A toy puppy wears a collar at the joint between body and head. It decorates the neck and hides two screw wells.

- It goes over the neck from above, onto a round drum 50 mm across. Two barbs, left and right, each 10 mm wide, measure 51.7 mm over their tips.
- Heights count from the barbs' undersides. Under each barb a seat of the same width, 50.6 mm across the pair, runs 2 mm down. The drum's top is 1.7 mm up, and the collar must not stand above it, since the head moves there.
- The wells are 5 mm across, centred 8.6 mm down and about 28 mm from the axis.
- Below the drum the body widens. Its back, about 12 mm down and 33 mm behind the axis, carries the collar's foot. In front the top of a tag's strap lies 12.2 mm down, under the collar's edge.
- It must go on by hand without tools and come off again for repair. The head, fitted later, keeps it from leaving.
- Children handle it. 100,000 a year.

The collar has to pass two barbs and then sit without rattling, so I make it a closed ring in ABS, injection moulded, that springs.

Its bore is 50.8 mm. It must grow 0.9 mm to pass the barbs, and the 0.8 mm of room round the drum lets it do most of that by going oval instead of stretching. The two seats then centre it with 0.2 mm of play from left to right. From front to back they are too narrow to hold it, and it can rattle by the whole 0.8 mm round the drum. Before it is made, each seat on the neck must be widened from 10 to 36 mm. It then reaches 45° to both sides, where the oval ring neither grows nor shrinks, and leaves 0.3 mm from front to back. Only a lip 1.8 mm high touches the neck. Above the lip a step to 52.6 mm makes the ledge that the barbs hold.

From there the ring flares like a skirt, from 57 mm across at the top to 69 mm at the foot, and ends 11.9 mm below the barbs' undersides, past the wells. The skirt's wall is about 1.7 mm, thinning to 1.4 mm just under the lip, and the flare draws straight out of the mould. Four paw prints and four hearts stand shallowly on the slope.

The model, in build123d:

```python
"""Collar, round the z axis. Heights count from the ground under the toy: the barbs' undersides are at z = 117.6."""

import math
from build123d import *

Z = Vector(0, 0, 1)
DRUM_D = 50
COLLAR_FOOT, COLLAR_TOP, COLLAR_R, COLLAR_PAWS = 105.7, 119, (34.5, 28.5), 4
COLLAR_BORE, COLLAR_REBATE = DRUM_D + 0.8, DRUM_D + 2.6  # the bore leaves it room to spring oval round the drum
HEART = ((0, -3, 0.8), (4.6, 0.6, 1.5), (2.2, 3, 1.5), (0, 1.6, 0))  # half of it


def outline(points, r=0.0, grow=0.0):
    """A polygon with corners of radius r, or of a point's own third number, grown outward."""
    p = [Vector(q[0], q[1]) for q in points]
    hand = math.copysign(1, sum(a.cross(b).Z for a, b in zip(p, p[1:] + p[:1])))
    corners = []
    for k, q in enumerate(points):
        a, b = (p[k] - p[k - 1]).normalized(), (p[(k + 1) % len(p)] - p[k]).normalized()
        turn = math.atan2(a.cross(b).Z, a.dot(b))
        tip = p[k] + (a + b).cross(Z) * (hand * grow / (1 + a.dot(b)))
        radius = q[2] if len(q) > 2 else r
        radius = radius and max(radius + grow * math.copysign(1, turn * hand), 0.1)
        back = radius * math.tan(abs(turn) / 2)
        corners.append((tip - a * back, tip + (b - a).normalized() * (radius / math.cos(turn / 2) - radius), tip + b * back))
    edges = []
    for (a, m, b), (c, _, _) in zip(corners, corners[1:] + corners[:1]):
        edges += [Edge.make_three_point_arc(a, m, b)] if (a - b).length > 1e-6 else []
        edges += [Edge.make_line(b, c)] if (c - b).length > 1e-6 else []
    return Wire(edges)


def polar(r, degrees):
    return r * math.cos(math.radians(degrees)), r * math.sin(math.radians(degrees))


def paired(half):
    """A symmetric outline from its +u half."""
    return (*half, *((-u, *rest) for u, *rest in reversed(half) if u))


def collar_radius(z):
    return COLLAR_R[0] - 0.6 + (COLLAR_R[1] - COLLAR_R[0]) * (z - COLLAR_FOOT - 1.5) / (COLLAR_TOP - COLLAR_FOOT - 2)


low, high, bore, step, middle = COLLAR_FOOT, COLLAR_TOP, COLLAR_BORE / 2, COLLAR_REBATE / 2, (COLLAR_FOOT + COLLAR_TOP) / 2
section = ((COLLAR_R[0] - 1.9, low, 0), (COLLAR_R[0], low, 0), (COLLAR_R[0] - 0.1, low + 2.2, 1), (collar_radius(low + 2.6), low + 2.6, 0), (collar_radius(middle) + 0.5, middle, 18),
           (COLLAR_R[1] + 0.1, high - 2.4, 0), (COLLAR_R[1], high, 1.2), (step + 0.2, high, 0.6), (step, high - 1.5, 0), (bore, high - 1.5, 0), (bore, high - 3.3, 0), (COLLAR_R[1] - 1, high - 3.3, 0), (collar_radius(middle) - 1.3, middle - 0.5, 0))
with BuildPart() as collar:
    with BuildSketch(Plane.XZ):
        add(Face(outline(section)))
    revolve(axis=Axis.Z)
    pads = []  # embossed paw prints, with a heart between each two
    for k in range(COLLAR_PAWS):
        for along, up, r in ((0, -1.5, 6), (-3.4, 0.3, 1.8), (-1.3, 2.2, 1.8), (1.3, 2.2, 1.8), (3.4, 0.3, 1.8)):
            out = Vector(*polar(1, 360 * k / COLLAR_PAWS + math.degrees(along / collar_radius(middle))))
            normal = out * 0.89 + Z * 0.46
            top = out * (collar_radius(middle + up) + 0.42 - 0.055 * abs(up)) + Z * (middle + up) + normal * 0.4
            pads.append(Solid.make_sphere(r, Plane(top - normal * r, z_dir=normal), angle1=math.degrees(math.asin(1 - 0.9 / r))))
        out = Vector(*polar(1, 360 * (k + 0.5) / COLLAR_PAWS))
        face = Plane(out * (collar_radius(middle) + 0.4) + Z * middle, x_dir=Z.cross(out), z_dir=out * 0.89 + Z * 0.46)
        pads.append(face * Solid.make_loft([Pos(0, 0, z) * outline(paired(HEART), grow=grow) for z, grow in ((-1.2, 1.8), (-0.55, 1.8), (0.25, 0))], ruled=True))
    add(pads, clean=False)

result = collar.part
```
